Stacked 76 mm high, these sheets form the stator core of a six-pole servo motor that runs at up to 400 Hz. The stack sits in an aluminium housing bored 52 H6, which is heated to 180 °C for assembly and runs up to 70 K above shop temperature; the stack must stay tight. A 2.5 mm dowel reaches 1.1 mm into that bore and must set the core's angle. Inside turns a rotor of 25 mm. Each of nine teeth takes 72 turns of 0.488 mm wire, laid by a needle that enters from the bore through a lane about 2 mm wide. At 20,000 motors a year, that is about 4.3 million sheets.

At 400 Hz, eddy losses call for thin sheet, so this is 0.35 mm M270-35A; 217 sheets make the stack. Millions a year justify a progressive die.

The outside is 52.09 mm, at least 0.04 mm over the bore. A rise of 70 K takes away 52 × 10⁻⁵ × 70 = 0.036 mm, so the loosest pair keeps only about 0.005 mm. The 26 mm bore leaves a 0.5 mm gap to the rotor.

The teeth are 4.6 mm wide with parallel sides, and the slot mouths are 2.2 mm for the needle. At a slot's deepest point the yoke is about 2.5 mm. With nine teeth to six poles, a sine-shaped flux peaks there at 1/√3 of a tooth's, which at the teeth's flux density needs 4.6 / √3 = 2.7 mm. The yoke thus runs about 8% denser than the teeth, and it saturates first.

The dowel notch is 2.7 mm wide and 1.4 mm deep. It sits behind the middle of a tooth, where it leaves 2.4 mm of yoke; behind a slot it would leave about 1 mm.

The model, in CadQuery:

```python
"""Stator lamination."""

import math
import cadquery as cq

DOWEL_D = 2.5
DOWEL_PLAY = 0.2
SHEET = 0.35
TEETH = 9
STATOR_D, STATOR_BORE, STATOR_SHRINK = 52, 26, 0.09
TOOTH_W, TOOTH_TIP, TOOTH_ROOT = 4.6, 14.1, 22.2  # tip and root from the axis
SLOT_MOUTH, SLOT_CORNER = 2.2, 0.6
NOTCH_TURN, NOTCH_DEEP, NOTCH_CORNER = 80, 1.4, 0.3  # index notch behind the third tooth
TOOTH_PITCH = 360 / TEETH


def slope(degrees):
    return math.tan(math.radians(degrees))


def slot_corners():
    """A slot's five corners, from under the tip of the tooth on +x, round the yoke, to the next tooth."""
    side, root = TOOTH_W / 2, TOOTH_ROOT
    half = [cq.Vector(TOOTH_TIP, side), cq.Vector(root, side)]
    return [*half, cq.Vector(root, root * slope(TOOTH_PITCH / 2)), *[across_slot(p) for p in reversed(half)]]


def across_slot(point):
    turn = math.radians(TOOTH_PITCH)
    return cq.Vector(
        point.x * math.cos(turn) + point.y * math.sin(turn),
        point.x * math.sin(turn) - point.y * math.cos(turn),
    )


def lane_edge(u):
    """How far from the tooth's middle the needle's lane begins, at u along the tooth."""
    turn = math.radians(TOOTH_PITCH / 2)
    return (u * math.sin(turn) - SLOT_MOUTH / 2) / math.cos(turn)


def mouth_corners():
    """The slot's mouth, from the bore to under the tooth's tip."""
    return [cq.Vector(u, lane_edge(u)) for u in (STATOR_BORE / 2 - 2, TOOTH_TIP)]


def slot_cutter():
    mouth, corners = mouth_corners(), slot_corners()
    return (
        cq.Workplane("XY")
        .polyline([*mouth, *corners, *[across_slot(p) for p in reversed(mouth)]])
        .close()
        .extrude(SHEET)
        .edges("|Z")
        .filter(lambda e: any((e.Center() - p).Length < SHEET for p in corners))
        .fillet(SLOT_CORNER)
    )


def toothed_ring(outside, bore):
    ring = cq.Workplane("XY").circle(outside / 2).circle(bore / 2).extrude(SHEET)
    slot = slot_cutter()
    for i in range(TEETH):
        ring = ring.cut(slot.rotate((0, 0, 0), (0, 0, 1), i * TOOTH_PITCH))
    return ring


notch = (
    cq.Workplane("XY")
    .rect(2 * NOTCH_DEEP, DOWEL_D + DOWEL_PLAY)
    .extrude(SHEET)
    .edges("|Z")
    .fillet(NOTCH_CORNER)
    .translate((STATOR_D / 2, 0, 0))
    .rotate((0, 0, 0), (0, 0, 1), NOTCH_TURN)
)

result = toothed_ring(STATOR_D + STATOR_SHRINK, STATOR_BORE).cut(notch)
```
